- Keeps a lifting column from turning with its screw, ends its travel, and, on half of the columns, is the target for two inductive limit switches.
- Datum: the column's axis, measured outward. The column's surface is at 30; a flat-bottomed round pocket, 16 across, goes down to 22, with an M6 thread below.
- The column slides in a fixed steel guide whose wall lies from 32.5 to 40. A slot 16.4 wide with round ends passes through that wall.
- The switches' faces are at 52; they sense steel within 4 mm.
- Loads: 44 N m of torque if the jack stalls; 10 kN along the slot if the drive runs into its end.
- Removable from outside with a hexagon key.
- Quantity: 600 a year. Indoors, lightly greased.

A round key fits a drilled pocket and the slot's round ends, so it is a plain turned piece: C45, 15.95 mm across and 28 mm long. The slot leaves it 0.45 mm of play.

It sits 8 mm deep in the column. The pocket's wall takes the side force, and the screw holds the key down on its seat. A stall puts 44 / 0.036 = 1.2 kN on it.

Running into the slot's end is worse. The 10 kN acts about 6.3 mm outside the column and bends the key with 63 N m, some 160 MPa with the screw's hole taken off. C45 bears that.

The same force tips the key in its shallow pocket, and the screw has to hold it down. If the wall bears about 1 mm inside the pocket's mouth, the moment is 10 kN x 7.3 mm = 73 N m. The screw stands 7.5 mm from the seat's edge, so it gets 9.7 kN. An M6 of class 8.8 bears 11.6 kN, which is close. Take class 10.9 and tighten it to 14 N m: it then clamps with some 14 kN, and the key stays seated.

The outer end stands at 50 mm, 2 mm from the switches and within their range. An 11 mm counterbore, 6.5 deep, hides the M6 head, so nothing projects toward them.

The part in FreeCAD (millimetres):

```python
"""Column key. Sunk in the column, whose pocket takes the side force; the screw keeps it from tipping. z = 0 is its seat, and the switches sense its outer end."""

import FreeCAD as App
import Part
from FreeCAD import Vector

KEY_D = 16
KEY_L = 28
KEY_SINK = (11, 6.5)
CLEAR = {3: 3.4, 4: 4.5, 5: 5.5, 6: 6.6, 8: 9, 10: 11}
SLIDE = 0.05

bore, r = CLEAR[6] / 2, (KEY_D - SLIDE) / 2
key = Part.makeCylinder(r, KEY_L)
key = key.makeChamfer(0.5, [e for e in key.Edges if isinstance(e.Curve, Part.Circle)])
key = key.cut(Part.makeCylinder(bore, KEY_L))
key = key.cut(Part.makeCylinder(KEY_SINK[0] / 2, KEY_SINK[1], Vector(0, 0, KEY_L - KEY_SINK[1])))

result = key
Part.show(result)
```
